An anchor post is clamped in a socket in a truck's bed, between a pin under the socket's lip and a nut above. A part is needed between nut and socket.

Datum: the socket's face.
- Opening: a 29.5 mm bore with a 39.5 x 14 mm slot through it; the lip is 14.5 mm thick. The pin turns directly below the lip.
- The nut's underside, a 43.5 mm face, must sit 4 mm up.
- The part centres the post's plain 25.4 mm foot in the bore and must not turn with the nut.
- From 5 mm up, a 45 degree cone widens the post to a 28.6 mm thread. With the nut backed off, the post must be able to sink 3 mm.
- Emergency stop: 42 kN down and 13.9 kN forward.
- Rain and road salt; handled often.
- Quantity: 8,000 a year.

The opening itself can stop the part from turning, so the washer gets a key of the same shape: a 29 mm spigot with two lugs, 39 mm across and 13.5 mm wide. That leaves 0.25 mm along the sides. At the four inner corners, between lugs and spigot, 1.5 mm fillets like those on the lugs' ends would reach toward the opening's corners and leave only 0.05 mm. A casting's normal scatter can close that gap and keep the key out, so these four radii are 0.6 mm, which leaves 0.19 mm there and still lets the 0.5 mm fillet under the flange run round them. The key is 10 mm deep and ends 4.5 mm above the lip's underside, clear of the turning pin.

Milling this outline from bar would waste time and metal on 8,000 pieces. Investment casting in steel gives key, flange and bore in one shape that draws along the axis, with rounded corners; zinc plating follows.

The flange is 44 mm across and 4 mm thick. It covers the slot's ends and bears on the socket with 42 kN / 681 mm² = 62 MPa.

The 26 mm bore guides the post's foot. A 90 degree countersink, 30 mm wide, takes in the cone below the thread, so the post can sink 3.3 mm before they touch.

The part in CadQuery (millimetres):

```python
"""Mounting washer."""

import cadquery as cq

PUCK_BORE = 29.5
PUCK_SLOT_L = 39.5
PUCK_SLOT_W = 14
WASHER_D, WASHER_T = 44, 4
WASHER_BORE, WASHER_SINK = 26, 30  # it guides the plain foot, and lets the post sink 3 for its quarter turn
KEY_PLAY, KEY_R, KEY_ROOT_R, KEY_H = 0.5, 1.5, 0.5, 10  # the washer's spigot and two lugs fill the puck's opening
KEY_INNER_R = 0.6  # between lugs and spigot: small, to clear the opening's corners, but above KEY_ROOT_R

key = (
    cq.Workplane("XY")
    .circle((PUCK_BORE - KEY_PLAY) / 2)
    .extrude(-KEY_H)
    .union(
        cq.Workplane("XY")
        .rect(PUCK_SLOT_L - KEY_PLAY, PUCK_SLOT_W - KEY_PLAY)
        .extrude(-KEY_H)
    )
    .edges("|Z exc (>X or <X)")
    .fillet(KEY_INNER_R)
    .edges("|Z and (>X or <X)")
    .fillet(KEY_R)
)

underside = cq.selectors.BoxSelector(
    (-PUCK_SLOT_L / 2, -PUCK_SLOT_L / 2, -0.1),
    (PUCK_SLOT_L / 2, PUCK_SLOT_L / 2, 0.1),
    boundingbox=True,
)
washer = (
    key.union(cq.Workplane("XY").circle(WASHER_D / 2).extrude(WASHER_T))
    .edges(underside)
    .fillet(KEY_ROOT_R)
    .faces(">Z")
    .workplane(origin=(0, 0, WASHER_T))
    .cskHole(WASHER_BORE, WASHER_SINK, 90)
)

result = washer
```
